After each pull of an engine's starter rope, this spring turns the pulley back and keeps the handle home. It works in a round pocket of 34.2 mm radius and 6.3 mm depth, about a driver of 12 mm radius on the same axis. Both ends hang on round noses of 1.6 mm radius: one in a slot of the driver, 10.2 mm from the axis, the other fixed 35.8 mm out. The driver turns 4.6 times in a pull. At home the rope leaves at 37 mm radius and needs about 5 N; at full pull it leaves at 22.75 mm and must stay under 20 N. The spring must not wind solid. Grease, dust and up to 85 °C surround it. Make 50,000 yearly.

The driver needs about 180 N·mm at home and a low rate over 4.6 more turns, which calls for a long, thin strip: 0.45 × 6 mm and 2.96 m long. That gives 20 N·mm a turn. Set 9 turns past its free shape at home, it pulls with 4.9 N there and 12 N at full stroke.

Bending stress rises from 880 to 1,340 MPa, so I use hardened spring steel, stress relieved after coiling, then phosphated and oiled.

The strip fills 41% of the space between driver and pocket. At home it lies in 20.5 turns; wound solid it would make about 26, so roughly one turn is left at full pull.

Each end is a hook with an inside radius of 1.8 mm, four strip thicknesses, which fits over its nose with a little play. The ends are annealed before bending so that they don't crack.

The part in CadQuery (millimetres):

```python
"""Rewind spring."""

import math

import cadquery as cq

STRIP_T, STRIP_W, SPRING_R, SPRING_TURNS, SPRING_PITCH, HOOK_R, INNER_HOOK = 0.45, 6, 12.25, 20.5, 1.05, 2.05, 125


def polar(r, angle):
    return cq.Vector(r * math.cos(math.radians(angle)), r * math.sin(math.radians(angle)))


def spring_run(offset):
    """Points along one face of the strip: inner hook, half turns, outer hook.

    The first and last spans are straight, those between are arcs (middle, end).
    """
    heading, lip = 90 - INNER_HOOK, 2 * STRIP_T

    # inner hook
    centre, r = cq.Vector(SPRING_R - HOOK_R, 0), HOOK_R + offset
    hook = centre + polar(r, -INNER_HOOK)
    points = [hook - polar(lip, heading), hook, centre + polar(r, -INNER_HOOK / 2), centre + polar(r, 0)]

    # half turns, centred a quarter pitch to either side of the axis
    side = 1
    for k in range(round(2 * SPRING_TURNS)):
        centre = cq.Vector(-side * SPRING_PITCH / 4, 0)
        r = SPRING_R + SPRING_PITCH * (k + 0.5) / 2 + offset
        points += [centre + cq.Vector(0, side * r), centre - cq.Vector(side * r, 0)]
        side = -side

    # outer hook
    centre, r = cq.Vector(-SPRING_R - SPRING_PITCH * SPRING_TURNS - HOOK_R, 0), HOOK_R - offset
    end = centre - cq.Vector(r, 0)
    points += [centre - cq.Vector(0, r), end, end + cq.Vector(0, 2 * lip)]
    return [(p.x, p.y) for p in points]


outer = spring_run(STRIP_T / 2)
inner = spring_run(-STRIP_T / 2)

outline = cq.Workplane("XY", origin=(0, 0, -STRIP_W / 2)).moveTo(*inner[0])
for points in (outer, inner[::-1]):
    outline = outline.lineTo(*points[0]).lineTo(*points[1])
    for middle, end in zip(points[2:-1:2], points[3:-1:2]):
        outline = outline.threePointArc(middle, end)
    outline = outline.lineTo(*points[-1])

result = outline.close().extrude(STRIP_W)
```
